Between two rows of doors on a clean-room cabinet, a horizontal gap shows the bare frame. This part fills it, so that the front is even and can be wiped.

Requirements, from the frame's front face and the gap's centre line:
- The frame is 1,200 mm wide, with its two upright outer edges rounded to a 3.6 mm radius, and the cover runs across all of it.
- The doors' front faces stand 41 mm before the frame; the cover should be flush with them.
- Door edges lie 24 mm above and below the centre line. Doors can be set 1 mm up or down and must still swing past with at least 3 mm to spare.
- It is fixed for life to a flat stainless steel rail, 86 mm high, behind it.
- No gas pressure; people lean on it and wipe it with isopropanol.
- 800 pieces a year.

A flat strip level with the doors would leave a 41 mm deep hollow behind it to collect dust. I make a closed pan instead, whose four walls stand on the frame and are welded there.

It is 1,200 x 38 x 42.1 mm. The 38 mm height leaves 5 mm to each door, and 4 mm when a door is set 1 mm toward it. The 41 mm long walls bring its face flush with the doors. The two end walls stand over the frame's rounded edges, where 41 mm would leave a gap of 1.1 mm at their inner face and 3.6 mm at their outer face. So they are 1.1 mm longer, 42.1 mm in all, and touch the frame with their inner edge. The weld fills the groove that is left, 2.5 mm at the outer face, and the gap under the last 2.5 mm of the long walls, which grows to 1 mm at the corner.

The frame is stainless, so 304 welds to it and needs no paint. At 1 mm thick, the folded edges along both sides make it stiff enough to lean on. The blank is laser cut and folded on the press brake. Each corner has a 2.5 mm relief, so that the bends don't tear into each other, and a 0.15 mm gap; the weld fills both and is dressed flush.

CAD program (build123d, mm):

```python
"""Rail cover. Its front face lies on z = 0, centred on the gap; z runs inward, and the frame's front face is at z = 41."""

from build123d import *

SKIN = 1
RELIEF_T, CORNER_GAP = 2.5, 0.15  # at folded corners: relief in thicknesses, gap in mm
WIDTH = 1200
PROUD = 41  # front faces of doors and cover before the frame
COVER_H = 38
CUT = Mode.SUBTRACT


def folded(corners, t, length, plane, radii=None):
    """A bent strip, centred on the plane. The sheet lies left of the corners; inside radii are t unless given."""
    right = [Vector(c) for c in corners]
    normals = [Vector(a.Y - b.Y, b.X - a.X).normalized() for a, b in zip(right, right[1:])]
    left = [p + (m + n) * t / (1 + m.dot(n)) for p, m, n in zip(right, normals[:1] + normals, normals + normals[-1:])]
    with BuildPart() as strip:
        with BuildSketch(plane.offset(-length / 2)) as section:
            Polygon(*right, *left[::-1], align=None)
            for k, r in enumerate(radii or [t] * (len(right) - 2), 1):
                inner, outer = (left, right) if normals[k - 1].cross(normals[k]).Z > 0 else (right, left)
                fillet(section.vertices().sort_by_distance(inner[k])[0], r)
                fillet(section.vertices().sort_by_distance(outer[k])[0], r + t)
        extrude(amount=length, dir=plane.z_dir)
    return strip.part


def trough(w, h, lip=0):
    """Corners of a U that stands on its web, or of a C with lips."""
    corners = [(-w / 2, h), (-w / 2, 0), (w / 2, 0), (w / 2, h)]
    return [(lip - w / 2, h), *corners, (w / 2 - lip, h)] if lip else corners


l = WIDTH
w = COVER_H
h = PROUD
t = SKIN
lip = 0
skirt = 1.1  # the end walls reach down to the frame's rounded edges

with BuildPart() as pan:
    for corners, length, plane in ((trough(w, h, lip), l, Plane.YZ), (trough(l, h + skirt), w, Plane.XZ)):
        with BuildPart():
            add(folded(corners, t, length - 2 * (t + CORNER_GAP), plane))
            with Locations(plane.offset(-length / 2), plane.offset(length / 2)):
                Box(l + w, 2 * RELIEF_T * t, 2 * RELIEF_T * t, mode=CUT)

result = pan.part
```
